Close the lower rear of a control cabinet, and carry the services that enter there.

The clear opening is 1,040 mm wide and 530 mm high, framed by slots 8.2 mm wide and 12.2 mm deep that take a gasket. The panel slides in from above. From the opening's centre, seen from inside, x to the right and y up, it must take:

- a mains isolator at (430, 195) and a stop button at (-150, 215), both with 22 mm necks;
- an M20 cable gland at (430, -205);
- a cable entry for a 76 mm hole at (100, 155);
- an M5 earth bolt at (300, 155);
- an outside rail with air gear, 1.6 kg, on two M4 screws at (-25, -75) and (225, -75), tightened from outside only.

Indoor air. Thirty are needed yearly.

The slots hold all four edges, so the panel can stay flat. I make it 1,061.4 x 551.4 mm, which puts each edge 10.7 mm into its slot and leaves 1.5 mm to the slot's floor. Corners have a 2 mm radius.

DC01 sheet, 1.5 mm thick, is enough for 16 N of air gear and gives the earth bolt a conducting wall. Laser cutting makes the outline and these openings in one set-up, without tooling: 22.3 mm for isolator and button, 20.3 mm for the gland, 76 mm for the cable entry and 5.5 mm for the earth bolt.

A thread in 1.5 mm would have only about two turns of M4. The two rail points are therefore 5.4 mm holes for self-clinching nuts, drilled to size after cutting. Powder coating protects the steel, but it insulates, and would narrow the nut holes by some 0.15 mm. Before coating, plug the earth hole and both nut holes, and mask a 12 mm circle round each on the inside: the earth terminal then meets bare steel, and the nuts find their 5.4 mm.

CAD program (CadQuery, mm):

```python
"""Rear panel."""

import cadquery as cq

CLEAR = {3: 3.4, 4: 4.5, 5: 5.5, 6: 6.6, 8: 9.0}  # ISO 273 medium holes


def grid(dx, dy, x=0, y=0):
    """The corners of a rectangle, or the ends of a line."""
    return sorted({(x + i * dx / 2, y + j * dy / 2) for i in (-1, 1) for j in (-1, 1)})


CLINCH = 5.4  # hole for a self-clinching nut M4
WIDTH = 1200
CELL = 40  # 40 series profile, slot 8
POST_X = WIDTH / 2 - CELL
LONG_RAIL = 2 * (POST_X - CELL)
SILL_Z = 120
WAIST_Z = 690
TUCK = 10.7  # a panel's edge in its slot, where a gasket holds it
SHEET = 1.5
SKIRT_H = WAIST_Z - SILL_Z - CELL
LOWER_Z = (SILL_Z + WAIST_Z) / 2
BUTTON_HOLE = 22.3
REAR_STOP, ISOLATOR, MAINS_INLET = (-150, 620), (430, 600), (430, 200)  # in the rear panel
AIR_X = 100
AIR_Z = 330
AIR_SCREWS = grid(250, 0)
AIR_WAY_Z = 560
REAR_EARTH = (300, 560)
CABLE_HOLE = 76


def panel(w, h, t):
    """A panel for a clear opening of w by h, with its edges in the slots."""
    return (
        cq.Workplane("XY")
        .box(w + 2 * TUCK, h + 2 * TUCK, t, centered=(True, True, False))
        .edges("|Z")
        .fillet(2)
    )


sheet = panel(LONG_RAIL, SKIRT_H, SHEET)
for d, spots in (
    (CLEAR[5], [REAR_EARTH]),
    (BUTTON_HOLE, [REAR_STOP, ISOLATOR]),
    (20.3, [MAINS_INLET]),
    (CABLE_HOLE, [(AIR_X, AIR_WAY_Z)]),
    (CLINCH, [(AIR_X + x, AIR_Z) for x, _ in AIR_SCREWS]),
):
    sheet = (
        sheet.faces(">Z")
        .workplane(origin=(0, -LOWER_Z, SHEET))
        .pushPoints(spots)
        .hole(d)
    )

result = sheet
```
